- Left forearm of a small humanoid robot, including the back of its hand. It carries 100 g at 84 below the elbow and takes knocks when the robot falls.
- Datum: elbow axis, along y; x outward, y back, z up, arm hanging, in mm.
- Elbow horn, fitted first: face at y -22.5, eight M2 holes equally spaced on a 15 circle, hub 9.5 across, 1.5 high. The forearm comes on from below and outside.
- A 9.9 pin follows at the back and bears from y 22.5 outward.
- The elbow servo and its bracket reach 31.5 from the axis, between y ±21.
- The upper arm's cheeks lie at y ±22.5 to ±24 and start 13 above the axis. The elbow bends 90° inward and 20° outward.
- A thumb-and-finger plate lies against the inside of the hand's back, at x 23, with tapped M2 holes at y ±10, z -69.
- Stall torque 0.9 N m; 100 a year.

Forearm and hand turn as one, so I make them from one sheet: 1.5 mm aluminium, laser cut and bent into a channel. Its back is the back of the hand.

That back starts at z -36. Its upper edge is then √(23² + 36²) = 42.7 mm from the axis, well outside the servo's 31.5. It ends in a tip at z -98, beyond the load.

The forearm's cheeks share their planes with the upper arm's, so their edges matter. Above the elbow and inward of it they stay within about 10 mm of the axis. Further down, the inner edge goes no further than 5.5 mm inward. With the elbow at 90° that edge lies 5.5 mm above the axis, 7.5 mm short of the upper arm.

The front cheek has an open fork with five screws, since the horn is already there. The rear one has a 10 mm hole for the pin. A 35 mm slot interrupts each long bend.

The part in CadQuery (millimetres):

```python
"""Forearm left."""

import math
import cadquery as cq

SHEET = 1.5
SETBACK = 2 * SHEET
RELIEF = 1.5  # notch beside a bend that ends inside the blank
PIP_IN = 2.5  # relief holes, from the ends of a bend
M2_CLEAR = 2.2
SPAN = 45  # between the cheeks of every driven bracket
CHEEK = SPAN / 2
HORN_CIRCLE = 7.5
FORK_THROAT, FORK_LOBE = 5.1, 2.4
IDLER_HOLE = 10
IDLER_END = 8.5
HAND_BACK, HAND_Z, HAND_SLOT, HAND_TIP = 24.5, (-94, -36), (-83, -48), (17, -98)
HAND_EDGE = [(18, -94, 1), (15.5, -78), (13, -64.5, 4), (3.5, -56.5), (-4.5, -54, 2), (-5.5, -29, 5), (0, -14, 5)]
HAND_SCREWS = [(-10, -69), (10, -69)]


def beside(x):
    """Workplane in y and z; it extrudes toward +x."""
    return cq.Workplane("YZ", origin=(x, 0, 0))


def across(y):
    """Workplane in x and z; it extrudes toward -y."""
    return cq.Workplane("XZ", origin=(0, y, 0))


def polar(radius, angle):
    return radius * math.cos(math.radians(angle)), radius * math.sin(math.radians(angle))


def turned(points, angle):
    c, s = polar(1, angle)
    return [(p[0] * c - p[1] * s, p[0] * s + p[1] * c, *p[2:]) for p in points]


def whole(half):
    """A symmetric outline from its right half."""
    return half + [(-p[0], *p[1:]) for p in reversed(half) if p[0]]


def outline(workplane, points):
    """A closed wire through the points; a third number rounds that corner."""
    spots, rounds = [cq.Vector(p[0], p[1]) for p in points], []
    for k, (point, here) in enumerate(zip(points, spots)):
        if len(point) == 2:
            rounds.append((here,))
            continue
        back, on = (spots[k - 1] - here).normalized(), (spots[(k + 1) % len(spots)] - here).normalized()
        half = math.acos(back.dot(on)) / 2
        reach, rise = point[2] / math.tan(half), point[2] / math.sin(half) - point[2]
        rounds.append((here + back * reach, here + (back + on).normalized() * rise, here + on * reach))
    last = rounds[0][0]
    path = workplane.moveTo(last.x, last.y)
    for corner in rounds:
        if (corner[0] - last).Length > 1e-6:
            path = path.lineTo(corner[0].x, corner[0].y)
        if len(corner) == 3:
            path = path.threePointArc(corner[1], corner[2])
        last = corner[-1]
    return path.close()


def fork(angle):
    """Outline of the open end that slides onto a horn; the bracket lies toward angle. It starts on the clockwise side."""
    wide, lobe, throat = HORN_CIRCLE + FORK_LOBE, FORK_LOBE, FORK_THROAT
    half = [(0, -wide), (-lobe, -wide, lobe), (-lobe, -throat, lobe), (throat, -throat, throat)]
    return turned(half + [(p[0], -p[1], *p[2:]) for p in reversed(half)], angle)


def fork_holes(angle):
    return [polar(HORN_CIRCLE, angle + 45 * k) for k in range(-2, 3)]


def round_end(radius, start, end):
    """Outline round the origin, anticlockwise from one angle to the other."""
    steps = math.ceil((end - start) / 90)
    step = (end - start) / steps
    turns = [(*polar(radius / math.cos(math.radians(step / 2)), start + step * (k + 0.5)), radius) for k in range(steps)]
    return [polar(radius, start), *turns, polar(radius, end)]


def bend(x, y, side, low, high):
    """The quarter bend round an upright axis at x and y, from +x toward the given side in y."""
    inner, outer = SETBACK - SHEET, SETBACK
    c, s = polar(1, 45)
    return (
        cq.Workplane("XY", origin=(x, y, low))
        .moveTo(outer, 0)
        .threePointArc((outer * c, side * outer * s), (0, side * outer))
        .lineTo(0, side * inner)
        .threePointArc((inner * c, side * inner * s), (inner, 0))
        .close()
        .extrude(high - low)
    )


def pip(x, y, side, z):
    """Cutter for a relief hole through the middle of a bend."""
    outward = cq.Vector(1, side, 0).normalized()
    base = cq.Vector(x, y, z) + outward * (0.7 * SHEET)
    return cq.Workplane(obj=cq.Solid.makeCone(0.35 * SHEET, 0.7 * SHEET, 1.6 * SHEET, base, outward))


SIDES = (1, -1)


def make_forearm_left():
    """Forearm and back of the hand in one; its origin is the elbow's axis."""
    low, high = HAND_Z
    flat, half = HAND_BACK - SETBACK, CHEEK - SHEET
    wrist = [(HAND_BACK - 0.5, -22, 6), (HAND_BACK - 0.5, high + RELIEF, 1.5), (flat, high + RELIEF), (flat, low), *HAND_EDGE]
    horn_cheek = (
        outline(across(-CHEEK), wrist + fork(-45))
        .pushPoints(fork_holes(-45))
        .circle(M2_CLEAR / 2)
        .extrude(SHEET)
    )
    idler_cheek = (
        outline(across(CHEEK + SHEET), wrist + round_end(IDLER_END, 33, 235)[::-1])
        .pushPoints([(0, 0)])
        .circle(IDLER_HOLE / 2)
        .extrude(SHEET)
    )
    forearm = (
        outline(beside(HAND_BACK - SHEET), whole([(*HAND_TIP, 2), (half, low), (half, high)]))
        .pushPoints(HAND_SCREWS)
        .circle(M2_CLEAR / 2)
        .extrude(SHEET)
    )
    for s in SIDES:
        for a, b in ((low, HAND_SLOT[0]), (HAND_SLOT[1], high)):
            forearm = forearm.union(bend(flat, s * half, s, a, b))
    forearm = forearm.union(horn_cheek).union(idler_cheek)
    for s in SIDES:
        for z in (low + PIP_IN, high - PIP_IN):
            forearm = forearm.cut(pip(flat, s * half, s, z))
    return forearm


result = make_forearm_left()
```
